This piece closes the tail of a gut-crawling robot and joins it to its tether. Zero is the tail hub's rear shoulder, x rearward, angles from +y to +z, in mm.

- **Hub boss:** 10.4 x 3, flat 4.7 below the axis.
- **Film sleeve:** bore 12.6, ends at x 4, slides on this piece.
- **Axial tube, 2.6:** slides 13 through an O-ring 2.5 x 1, which must hold 50 kPa. A ring retains it: flange 5.5 x 0.6 with its front at x 5, spigot 4.2 x 0.9. At rest a stop collar on the tube lies against the ring, from x 2.5 to 5, and reaches 2.9 from the axis at 180°.
- **Tether channel:** 3.6 outside, 2.9 bore; receives the tube behind the seal.
- **Lines, 1 mm:** ±16°, 45°, 90°, 135°, 225°, 270°, 315°, and a 0.5 cord at 180°, all at radius 3.3 past the seal. At the boss's rear face the lines at 45°, 135°, 225° and 315° stand at radius 3.8, the cord at 4.2.
- **Vent:** open 0.7 hole in the boss at 112.5°, radius 4.2; breathes through this piece into the jacket.
- **Tether jacket:** tube 7 x 6.2; its end may be flared.
- **Rubber strain relief:** bore 9.7, from x 4.5.

The cord takes the tether's pull. Wet, touches tissue, 60 a year.

Lines have to pass round a seal that sits on the axis, so the gland hangs inside the cap on four spokes 0.8 mm wide, set between the lines. Gland boss and bore, 5.5 and 7.8 mm, leave 1.15 mm for the 1 mm lines.

The gland is 4.3 mm across. On a 2.6 mm tube this leaves 0.85 mm for the 1 mm ring, a squeeze of 15%. Behind a 0.7 mm floor the tether channel has its own seat, 3.8 mm wide and 3 mm deep, so its glue stays away from the seal.

Outside come three steps:

- a 12.4 mm land to x 4.5, on which the sleeve slides with 0.2 mm of play
- a 10 mm collar with a barb for the strain relief
- a 9 mm spigot with a barb for the flared jacket

A flat in the front socket lines the spokes up with the hub's holes.

Spokes and gland in one piece suit printing in biocompatible resin. It stands on its axis, which keeps the gland round and lets the bores drain.

CAD program (CadQuery, mm):

```python
"""Tail cap. Outside: a hard land for the sleeve's sliding band, a barbed collar for the strain relief and a barbed spigot for the jacket.
Inside, on four spokes between the lines: the seal's gland, and behind its floor the tether channel's own seat.
Here x counts from the front of the tail hub's flange, so the brief's zero, the hub's rear shoulder, lies at x = 16 (HUB_LENGTH)."""

import cadquery as cq

SLEEVE_D, SLEEVE_LENGTH = 12.7, 20
GLUE_GAP = 0.2
WIDE_GAP = 0.3
LEAD_IN, LEAST_WALL = 0.3, 0.6
BARB, BARB_LENGTH = 0.4, 1  # its height is on the diameter
HUB_LENGTH = 16
FLANGE_D = SLEEVE_D - WIDE_GAP
KEY_HEIGHT = 0.5
CHANNEL_D = 2.6
STROKE = 13
STOP_X = 5.5  # the shoulder inside the hub that ends the axial tube's stroke
STOP_LENGTH = 2.5
HOME_X = STOP_X + STROKE  # front face, at rest, of the stop collar on the axial tube
BOSS_D, BOSS_X = 10.4, 19
GLAND_X = HOME_X + STOP_LENGTH
SEAL_CORD = 1
SEAL_SQUEEZE = 0.15
SEAL_ROOM = 1.3
GLAND_D = CHANNEL_D + 2 * (SEAL_CORD - SEAL_SQUEEZE)
GLAND_BOSS_D, GLAND_FLANGE, GLAND_SPIGOT, GLAND_FLOOR = GLAND_D + 2 * LEAST_WALL, 0.6, 0.9, 0.7
SEAL_X = GLAND_X + GLAND_FLANGE + GLAND_SPIGOT
SEAT_X, SEAT_LENGTH = SEAL_X + SEAL_ROOM + GLAND_FLOOR, 3  # of the tether channel
BOOT_X, BOOT_COLLAR_D = SLEEVE_LENGTH + 0.5, 10
JACKET_X, REAR_X = 23, SEAT_X + SEAT_LENGTH
NIPPLE_D, CAP_BORE, CAP_ROOM_D = 9, 7.8, 9.4
SPOKE, SPOKE_ANGLES = 0.8, (22.5, 112.5, 247.5, 337.5)  # between the lines; seen from the front, so 157.5, 67.5, 292.5 and 202.5 in the brief's angles
TETHER_CHANNEL_D, TETHER_CHANNEL_BORE = 3.6, CHANNEL_D + WIDE_GAP


def from_behind(angle):
    """The tail's pieces face backward, which mirrors the angles of its lines."""
    return 180 - angle


def outline(*points):
    """Half of a round piece's section, as (x, diameter)."""
    return cq.Workplane("XY").polyline([(x, d / 2) for x, d in points]).close()


def keyed_round(d, flat):
    """A circle with a flat underneath, which clocks the cap to the hub."""
    return cq.Sketch().circle(d / 2).push([(0, flat - d)]).rect(d, d, mode="s").reset()


def nipple():
    """The barbed spigot on which the jacket is bound."""
    barb_x = REAR_X - BARB_LENGTH
    return [(JACKET_X, NIPPLE_D), (barb_x - LEAD_IN, NIPPLE_D), (barb_x, NIPPLE_D + BARB), (REAR_X, NIPPLE_D)]


barb_x, boss_x, seat, floor_x = JACKET_X - BARB_LENGTH, GLAND_X + GLAND_FLANGE, TETHER_CHANNEL_D + GLUE_GAP, SEAL_X + SEAL_ROOM
cap = outline((HUB_LENGTH, 0), (HUB_LENGTH, FLANGE_D - 2 * LEAD_IN), (HUB_LENGTH + LEAD_IN, FLANGE_D), (BOOT_X - LEAD_IN, FLANGE_D), (BOOT_X, FLANGE_D - LEAD_IN),
              (BOOT_X, BOOT_COLLAR_D), (barb_x, BOOT_COLLAR_D), (barb_x, BOOT_COLLAR_D + BARB), (JACKET_X, BOOT_COLLAR_D - LEAD_IN), *nipple(),
              (REAR_X, CAP_BORE), (SEAL_X, CAP_BORE), (BOSS_X, CAP_ROOM_D), (BOSS_X, 0)).revolve(360, (0, 0, 0), (1, 0, 0))
cap = cap.cut(
    cq.Workplane("YZ", origin=(HUB_LENGTH, 0, 0))
    .placeSketch(keyed_round(BOSS_D + GLUE_GAP, KEY_HEIGHT))
    .extrude(BOSS_X - HUB_LENGTH)
)
for angle in SPOKE_ANGLES:
    cap = cap.union(
        cq.Workplane("YZ", origin=(boss_x, 0, 0))
        .transformed(rotate=(0, 0, from_behind(angle)))
        .box((NIPPLE_D - LEAD_IN) / 2, SPOKE, SEAT_X - boss_x, centered=(False, True, False))
    )
cap = cap.union(
    outline((boss_x, 0), (boss_x, GLAND_BOSS_D), (SEAT_X, GLAND_BOSS_D), (REAR_X, seat + 2 * LEAST_WALL + LEAD_IN), (REAR_X, 0))
    .revolve(360, (0, 0, 0), (1, 0, 0))
)
cap = cap.cut(
    outline((boss_x, 0), (boss_x, GLAND_D + LEAD_IN), (boss_x + LEAD_IN, GLAND_D), (floor_x, GLAND_D), (floor_x, TETHER_CHANNEL_BORE), (SEAT_X, TETHER_CHANNEL_BORE),
            (SEAT_X, seat), (REAR_X - LEAD_IN, seat), (REAR_X, seat + LEAD_IN), (REAR_X, 0))
    .revolve(360, (0, 0, 0), (1, 0, 0))
)

result = cap
```
